- The fixed pivot on the undriven side of a robot's fork joint. Two joints of each arm use it: 2,400 a year.
- Datum: outer face of the cheek on the joint's axis; z outwards.
- Cheek: 56 mm bore, at least 7 mm deep, with four M4 on 66 mm.
- Bearing: 40 × 52 × 7, from z = -18 to -11, pressed into the moving link. The reducer opposite locates that link, so the bearing must be free to shift 0.6 mm on this part.
- Load: up to 2.7 kN across the axis when the joint runs onto its stop.
- A harness 11 mm thick passes along the axis and bends away at both ends; it must not chafe.
- At one of the joints a round boss, 17 mm across, stands on the cheek 38 mm from the axis, midway between two screws. At the other a like boss stands 47 mm from the axis.

The wires decide the shape: the pivot is a tube. Its bore is 34 mm, three times the harness, and it widens to 37 mm inside and 46 mm outside, so that the wires bend over a flare.

That leaves 3 mm of wall under most of the bearing's journal, and where it joins the rest. At 2.7 kN the shear there is 2700 / 349 mm² = 8 MPa, so aluminium will do. I turn it from 6061.

The journal is 0.03 mm under 40 and runs 0.6 mm past the bearing, so the inner ring can slide. A 56 mm step centres the part in the cheek, and a 76 mm flange, 3 mm thick, takes the screws.

The boss at one joint would foul that flange. An 18 mm notch clears it, and cutting it in every piece keeps one part for both joints.

The model, in CadQuery:

```python
"""Trunnion."""

import cadquery as cq

LEAD_IN = 0.5
SLIP = 0.03

FORK_BORE = 56
SUPPORT_BEARING = (40, 52, 7)
TRUNNION_FLANGE, TRUNNION_SHOULDER = 3, 11
FLOAT = 0.6  # each support bearing's inner ring slides on its journal, so that only the reducer locates the link
STOP_AT = 38
STOP_BOSS_D = 17

journal = SUPPORT_BEARING[0] - SLIP
spigot = FORK_BORE - SLIP
bottom = -TRUNNION_SHOULDER - SUPPORT_BEARING[2]
shoulder = FLOAT - TRUNNION_SHOULDER

# corners (diameter, z)
outside = [
    (journal - 2 * LEAD_IN, bottom),
    (journal, bottom + LEAD_IN),
    (journal, shoulder),
    (43, shoulder),
    (43, -7),
    (spigot, -7),
    (spigot, 0),
    (76, 0),
    (76, TRUNNION_FLANGE - LEAD_IN),
    (76 - 2 * LEAD_IN, TRUNNION_FLANGE),
]
inside = [(37, bottom), (34, -15), (34, -7), (38, -1), (46, TRUNNION_FLANGE)]

# hollow, for the harness, and notched for the boss 38 mm from the axis
result = (
    cq.Workplane("XZ")
    .polyline([(d / 2, z) for d, z in outside + inside[::-1]])
    .close()
    .revolve(360, (0, 0), (0, 1))
    .copyWorkplane(cq.Workplane("XY", origin=(0, 0, TRUNNION_FLANGE)))
    .polarArray(66 / 2, 45, 360, 4)
    .circle(4.5 / 2)
    .cutBlind(-(TRUNNION_FLANGE + 1))
    .copyWorkplane(cq.Workplane("XY", origin=(0, 0, TRUNNION_FLANGE)))
    .center(STOP_AT, 0)
    .circle((STOP_BOSS_D + 1) / 2)
    .cutBlind(-(TRUNNION_FLANGE + 1))
)
```
